The motor drivers on a printer's control board need air, and a 60 x 60 x 10 mm fan (25 g, screw holes on a 50 mm square) must be held above them. Two of the board's own M3 screws, 93 mm apart, are free to carry it, with heads 5.6 mm across. From the first screw, the fan's centre is 49.5 mm along the line to the second and 13 mm to one side. Plugs and the bends of their leads rise 21 mm above the board under the fan. Air is drawn from the room, at up to 25 °C, and blown at the board. The screws must be reachable with the fan in place, and 100 sets a year are planned.

The load is only a 25 g fan, so two legs and a thin deck are enough. The deck lies in the incoming room air, and PETG bears that well. Printing needs no tool for 100 a year. The piece is printed on its deck with the legs up. Each sole then starts as a 1.5 mm ledge over the open bore, so a column of support is printed in the bore, and afterwards a pin through the screw hole pushes it out at the deck.

The legs are 26 mm high, which leaves 5 mm over the bent leads. Each is 10 mm across with a 6.4 mm bore from the top down to a 4 mm sole. The screw's head drops inside and clamps the sole, and a driver reaches it from above beside the fan. A shorter screw does the job than one through the whole height.

The 3 mm deck is the outline drawn tight round the fan and both legs, so it carries the 13 mm offset without separate arms. Its 57 mm opening leaves most of the fan's area free, and the fan's own frame stiffens the narrow rim.

The part in CadQuery (millimetres):

```python
"""Fan bridge. Stands on two of the board's screws, and holds the fan over the drivers' heat sinks.
Drawn from the board's corner, with z = 0 on the face the legs stand on: the first screw is at (28, 20)."""

import math

import cadquery as cq

SIDES = (-1, 1)
M3_HOLE = 3.4
BOARD_HOLES_Y, BOARD_HOLES_Z = (36, 82), (74, 167)
BOARD_CORNER = (46, 16)
BOARD_FAN, BOARD_FAN_AT = 60, (77.5, 33)  # over the row of drivers
FAN_HOLES = {BOARD_FAN: 50}
BRIDGE_H, BRIDGE_T, BRIDGE_LEG, BRIDGE_BORE, BRIDGE_SOLE = 26, 3, 10, 6.4, 4
FAN_CORNER_R = 4


def square(centre, pitch):
    return [(centre[0] + i * pitch / 2, centre[1] + j * pitch / 2) for i in SIDES for j in SIDES]


def tangent(start, end):
    """The straight side between two round corners (x, y, radius), taken counterclockwise."""
    (x1, y1, r1), (x2, y2, r2) = start, end
    angle = math.atan2(y2 - y1, x2 - x1) - math.acos((r1 - r2) / math.hypot(x2 - x1, y2 - y1))
    u, v = math.cos(angle), math.sin(angle)
    return (x1 + r1 * u, y1 + r1 * v), (x2 + r2 * u, y2 + r2 * v)


BOARD_HOLES = [(z - BOARD_CORNER[0], y - BOARD_CORNER[1]) for z in BOARD_HOLES_Z for y in BOARD_HOLES_Y]
BRIDGE_LEGS = BOARD_HOLES[::2]

# the deck's outline: the fan's four corners and the two legs, with a band drawn tight around them
front_left, back_left, front_right, back_right = [
    (x, y, FAN_CORNER_R) for x, y in square(BOARD_FAN_AT, BOARD_FAN - 2 * FAN_CORNER_R)
]
left_leg, right_leg = [(x, y, BRIDGE_LEG / 2 + 1) for x, y in BRIDGE_LEGS]
corners = [front_left, front_right, right_leg, back_right, back_left, left_leg]
sides = [tangent(a, b) for a, b in zip(corners, corners[1:] + corners[:1])]

deck = cq.Workplane("XY", origin=(0, 0, BRIDGE_H)).moveTo(*sides[0][0])
for (_, end), (following, _) in zip(sides, sides[1:] + sides[:1]):
    deck = deck.lineTo(*end).tangentArcPoint(following, relative=False)
deck = (
    deck.close()
    .pushPoints([BOARD_FAN_AT])
    .circle((BOARD_FAN - 3) / 2)
    .pushPoints(square(BOARD_FAN_AT, FAN_HOLES[BOARD_FAN]))
    .circle(M3_HOLE / 2)
    .extrude(BRIDGE_T)
)

legs = cq.Workplane("XY").pushPoints(BRIDGE_LEGS).circle(BRIDGE_LEG / 2).extrude(BRIDGE_H)
screws = cq.Workplane("XY").pushPoints(BRIDGE_LEGS).circle(M3_HOLE / 2).extrude(BRIDGE_H)
bores = (
    cq.Workplane("XY", origin=(0, 0, BRIDGE_SOLE))
    .pushPoints(BRIDGE_LEGS)
    .circle(BRIDGE_BORE / 2)
    .extrude(BRIDGE_H + BRIDGE_T)
)

result = deck.union(legs).cut(screws).cut(bores)
```
